One person carries a stand with four stored tables, 220 N in all, by this part, with one hand. It also ties the tops of the two uprights together.

Measure heights from the floor and depths from the stand's middle plane. The uprights are 19 mm thick and their inner faces are 482 mm apart. Each upright has two 4.5 mm screw holes on the middle plane, at 660 and 692 mm, countersunk so that the screw heads lie 3 mm deep. Folded tables hang on both sides: their legs and fittings come to within 16 mm of the middle plane and reach up to 688 mm. The tops themselves end at 696 mm, 51 mm out. Fingers must not meet the fittings. Nothing may stand higher than 820 mm. Yearly volume is 600.

The fingers have to pass above the fittings at 688 mm, so the middle of the rail rises 28 mm above its ends and the slot starts at 689.5 mm. The slot is 150 x 29 mm with round ends, which a router cuts in the same holding as the outline.

The rail is a 19 mm oak board, 6.5 mm clear of the legs on each side, with the grain lengthwise so that the bar over the slot is not short-grained. That bar is 18.5 mm deep. With all 220 N at mid-slot and no help from its fixed ends, it sees 220 x 150 / 4 / 980 mm³ = 8.4 MPa, which oak carries easily. Both faces are rounded 4 mm, also round the slot, for the hand.

The ends stay square to butt on the uprights. Each has two 3 mm pilots, 35 mm deep, for 4 x 50 mm screws. End grain holds poorly in a straight pull, but carrying loads the screws in shear, 55 N each.

The part in CadQuery (millimetres):

```python
"""Handle rail, lying on one face.

y points up, from midway between the screws, 676 mm above the floor.
The stand's middle plane is at z = BOARD_T / 2.
"""

import cadquery as cq

BOARD_T, STAND_ROUND = 19, 4
RAIL_L = 482
HANDLE_H = 66
HANDLE_RISE = 28
GRIP_L, GRIP_H, GRIP_UP = 150, 29, 28
RAIL_PITCH = 32
HANDLE_CORNERS = [(RAIL_L / 2, -HANDLE_H / 2, 0), (RAIL_L / 2, HANDLE_H / 2, 0), (176, HANDLE_H / 2, 90), (123, HANDLE_H / 2 + HANDLE_RISE, 10)]
SCREW_LENGTH, SCREW_PILOT, SCREW_RECESS = 50, 3, 3
SIDES = (-1, 1)


def pilot_depth(through):
    return SCREW_LENGTH + SCREW_RECESS - through + 1


def symmetric(half, thickness):
    """A board with an outline from the corners of its right half."""
    corners = half + [(-x, y, r) for x, y, r in reversed(half) if x]
    board = cq.Workplane("XY").polyline([(x, y) for x, y, _ in corners]).close().extrude(thickness)
    for x, y, r in corners:
        if r:
            board = board.edges(cq.selectors.NearestToPointSelector((x, y, thickness / 2))).fillet(r)
    return board


def pointed(d, depth):
    """A blind hole with a drill's point."""
    return (
        cq.Workplane("XZ")
        .polyline([(0, 0), (d / 2, 0), (d / 2, -depth), (0, -depth - 0.3 * d)])
        .close()
        .revolve(360, (0, 0, 0), (0, 1, 0))
    )


grip = cq.Workplane("XY").center(0, GRIP_UP).slot2D(GRIP_L, GRIP_H).extrude(BOARD_T)

rail = (
    symmetric(HANDLE_CORNERS, BOARD_T)
    .cut(grip)
    .faces("|Z")
    .edges("not (<X or >X)")
    .fillet(STAND_ROUND)
)

pilot = pointed(SCREW_PILOT, pilot_depth(BOARD_T))
for s in SIDES:
    for t in SIDES:
        rail = rail.cut(
            pilot.rotate((0, 0, 0), (0, 1, 0), s * 90)
            .translate((s * RAIL_L / 2, t * RAIL_PITCH / 2, BOARD_T / 2))
        )

result = rail
```
